An idler wheel turns on ball bearings with an 8 mm bore, but the pin through its fork is only 5 mm (h8). Something has to fill that difference and keep the wheel central.

Count from the wheel's middle plane, the same on both sides. The bearing's outer face is at 8.6 mm; the bearing is 5 mm wide, and its inner ring is 10.6 mm in outside diameter. The fork's arm begins at 10 mm. The seal and outer ring turn and must not be touched; the inner ring stands still with the pin.

Each side carries up to 168 N when a stone jams the track. The wheel, complete with its bearings, is slipped into the fork before the pin is pushed through, so nothing may fall out meanwhile. Wet sand gets this far. 1,200 a year.

Nothing may drop out as the wheel enters the fork, so the spacer is pressed into the bearing beforehand. Its spigot is 8.005 mm in diameter and as long as the bearing is wide, 5 mm, with a lead-in chamfer. Bore and spigot support the ring over its full width.

A foot, 1.3 mm thick, fills the gap to the fork: 10 − 8.6 = 1.4 mm, less 0.1 mm of float. It is 10.5 mm in diameter, just under the inner ring's 10.6 mm, so it never rubs on the seal.

The 5.05 mm bore, reamed, slides over the pin by hand. At 168 N the pressure on the pin is 168 / (5.05 × 6.3) = 5 MPa, so strength is no issue. Brass C360 suits that: it turns quickly and cleanly from bar, and it won't rust onto the steel pin in wet sand.

The part in build123d (millimetres):

```python
"""Idler spacer. Pressed into the loose bearing's inner ring (k5), it goes into the idler with that, and into the fork with the idler.

z = 0 is the foot's face toward the fork, 9.9 mm from the wheel's middle plane; the spigot points along +z, toward that plane."""

from build123d import *

LEAD_IN = 0.3
IDLER_BEARING_D = 8
IDLER_BEARING_W = 5
IDLER_LIP = 1.1
PRESS = 0.01
END_FLOAT = 0.1
IDLER_W = 15
IDLER_SPACER_D = 10.5
IDLER_SPACER_BORE = 5.05
FORK_GAP = 20


def outline(corners):
    """A face through the corners (x, y), or (x, y, radius) where one is rounded."""
    area = sum(a[0] * b[1] - b[0] * a[1] for a, b in zip(corners, [*corners[1:], corners[0]]))
    with BuildSketch() as sketch:
        Polygon(*[c[:2] for c in (corners if area > 0 else corners[::-1])], align=None)
        for x, y, radius in (c for c in corners if len(c) == 3):
            fillet(sketch.vertices().sort_by_distance((x, y, 0))[0], radius)
    return sketch.sketch


def broken(profile, size=LEAD_IN):
    """A turned profile (r, z) with a chamfer at each corner that is marked (r, z, True)."""
    points = []
    for before, corner, after in zip([profile[-1], *profile], profile, [*profile[1:], profile[0]]):
        at = Vector(corner[:2])
        ends = [at + (Vector(other[:2]) - at).normalized() * size for other in (before, after)] if len(corner) == 3 else [at]
        points += [(p.X, p.Y) for p in ends]
    return points


IDLER_END = IDLER_W / 2 + IDLER_LIP
IDLER_SPACER_H = FORK_GAP / 2 - IDLER_END - END_FLOAT


def spacer_profile(bore, outside, length, flange=(), spigot=False):
    """Half the section of a brass sleeve. It may stand on a flange (diameter, height); a spigot has a lead-in outside too."""
    foot = [(flange[0] / 2, 0), (flange[0] / 2, flange[1]), (outside / 2, flange[1])] if flange else [(outside / 2, 0)]
    return broken([(bore / 2, 0, True), *foot, (outside / 2, length, *[True] * spigot), (bore / 2, length, True)])


IDLER_SPACER_PROFILE = spacer_profile(IDLER_SPACER_BORE, IDLER_BEARING_D + PRESS / 2, IDLER_SPACER_H + IDLER_BEARING_W, (IDLER_SPACER_D, IDLER_SPACER_H), spigot=True)
profile = IDLER_SPACER_PROFILE

with BuildPart() as piece:
    with BuildSketch(Plane.XZ):
        add(outline(profile))
    revolve(axis=Axis.Z)

result = piece.part
```
